The generator's skid needs its front edge closed along the top, as the seat for the enclosure's wall.

Datum: the skid's first end, its outer face, and the deck's top. The part fits between two end plates, from x = 4 to 3,596 mm. It lies on a steel rail whose upright web has its back 67 mm behind the outer face, and on ribs at x = 403, 1,458, 1,715 and 3,080. Web and ribs are trimmed to suit.

Wall panels are held by M8 bolts from above, 24 mm behind the face, at x = 110, 270, 1,070, 1,470, 1,841.5, 2,341.5, 2,580, 3,040 and 3,490. No one can hold a nut below. A lifting post's two M16 bolts pass through at x = 1,606 and 1,676, 36 mm behind the face, into a thick pad underneath.

The walls weigh about 2.5 kN on this side. Outdoors, knocked by pallets. 300 a year.

The wall needs a level seat with threads in it, and the rail's outer edge is open for more than a metre between ribs. A flat strip would be held along its back edge only, and its front edge would give there.

I fold one angle from 4 mm S235: 67 mm across the top, to the back of the web, and a lip 137 mm deep down the outer face. The lip acts as an edge beam and takes the knocks. It is laser cut with all its holes and needs a single bend, 3,592 mm long.

The nine M8 holes are tapped straight into the sheet. Four millimetres give 3.2 turns of thread, enough for bolts that share 2.5 kN of wall, and there is no nut to reach. The M16 holes are plain, 17.5 mm, because the lifting force belongs in the pad below and the cap is only clamped between. After welding, it is powder coated with the skid, with the threads masked.

The model, in build123d:

```python
"""Front rail cap."""

from itertools import pairwise
from build123d import *

def both(half, middle=0):
    return middle - half, middle + half


def grid(us, vs):
    return [(u, v) for u in us for v in vs]


LENGTH = 3600
DECK = 420  # top of the skid
SHEET = 2  # canopy and cabinet sheet, bent to an inside radius of one thickness
CLEAR = {4: 4.5, 5: 5.5, 6: 6.6, 8: 9, 10: 11, 12: 13.5, 16: 17.5}
RAIL_W = 67
CAP_T, CAP_LIP = 4, 283  # the lip hangs down to this height
END_T = 4
SEAMS = (0, 343, 978, 1562, 1720, 2463, LENGTH)
_, SHORT_BAY_X, MIDDLE_X, POST_X, LONG_BAY_X, _ = ((a + b) / 2 for a, b in pairwise(SEAMS))
BOLT_IN = 24
CORNER_FEET = (110, 270)
MIDDLE_FEET = both(200)
SILL_FEET = both(250)
FAR_FEET = (110, 560, 1020)
FOOT_XS = (*CORNER_FEET, *(MIDDLE_X + x for x in MIDDLE_FEET), *(LONG_BAY_X + x for x in SILL_FEET), *(LENGTH - x for x in FAR_FEET))
POST_BOLT_X = 35
POST_BOLT_IN = 36
WAY = {"x": (1, 0, 0), "y": (0, 1, 0), "z": (0, 0, 1), "-x": (-1, 0, 0), "-y": (0, -1, 0), "-z": (0, 0, -1)}


def outline(*corners):
    """A face through corners (u, v), rounded where a corner is (u, v, radius)."""
    turn = sum(a[0] * b[1] - a[1] * b[0] for a, b in pairwise([*corners, corners[0]]))
    with BuildSketch() as face:
        Polygon(*[c[:2] for c in corners[::1 if turn > 0 else -1]], align=None)
        for u, v, radius in (c for c in corners if len(c) == 3):
            fillet(face.vertices().sort_by_distance((u, v, 0))[0], radius)
    return face.sketch


def folded(*corners, t=SHEET, r=None):
    """Bent sheet seen on edge: one face runs through the corners and the metal lies to its left. r, or a corner's third number, is the inside radius."""
    points = [Vector(*c[:2]) for c in corners]
    lefts = [(b - a).normalized().rotate(Axis.Z, 90) for a, b in pairwise(points)]
    face, back = [], []
    for corner, point, before, after in zip(corners, points, [lefts[0], *lefts], [*lefts, lefts[-1]]):
        inner = point + (before + after) * (t / (1 + before.dot(after)))
        radius, turn = corner[2] if len(corner) == 3 else r or t, before.cross(after).Z
        radii = [(), ()] if abs(turn) < 1e-6 else [(radius + t,), (radius,)][::1 if turn > 0 else -1]
        face.append((point.X, point.Y, *radii[0]))
        back.append((inner.X, inner.Y, *radii[1]))
    return outline(*face, *reversed(back))


def circles(d, *centres, bore=0):
    with BuildSketch() as face:
        with Locations(*(centres or [(0, 0)])):
            Circle(d / 2)
            if bore:
                Circle(bore / 2, mode=Mode.SUBTRACT)
    return face.sketch


def prism(axis, span, sketch, mode=Mode.ADD):
    """Extrudes a sketch along an axis, between two coordinates."""
    start, end = sorted(span)
    plane = {"x": Plane.YZ.offset(start), "y": Plane.XZ.offset(-start), "z": Plane.XY.offset(start)}[axis]
    extrude(plane * sketch, amount=end - start, dir=WAY[axis], mode=mode)


def cut(axis, span, sketch):
    prism(axis, span, sketch, Mode.SUBTRACT)


rear = False

with BuildPart() as part:
    prism("x", (END_T, LENGTH - END_T), folded((RAIL_W, 0), (0, 0), (0, CAP_LIP - DECK), t=CAP_T))
    cut("z", (-CAP_T, 0), circles(8, *grid(FOOT_XS, [BOLT_IN])))  # tapped M8
    cut("z", (-CAP_T, 0), circles(CLEAR[16], *grid(both(POST_BOLT_X, POST_X), [POST_BOLT_IN])))
    if rear:
        mirror(about=Plane.XZ, mode=Mode.REPLACE)

result = part.part
```
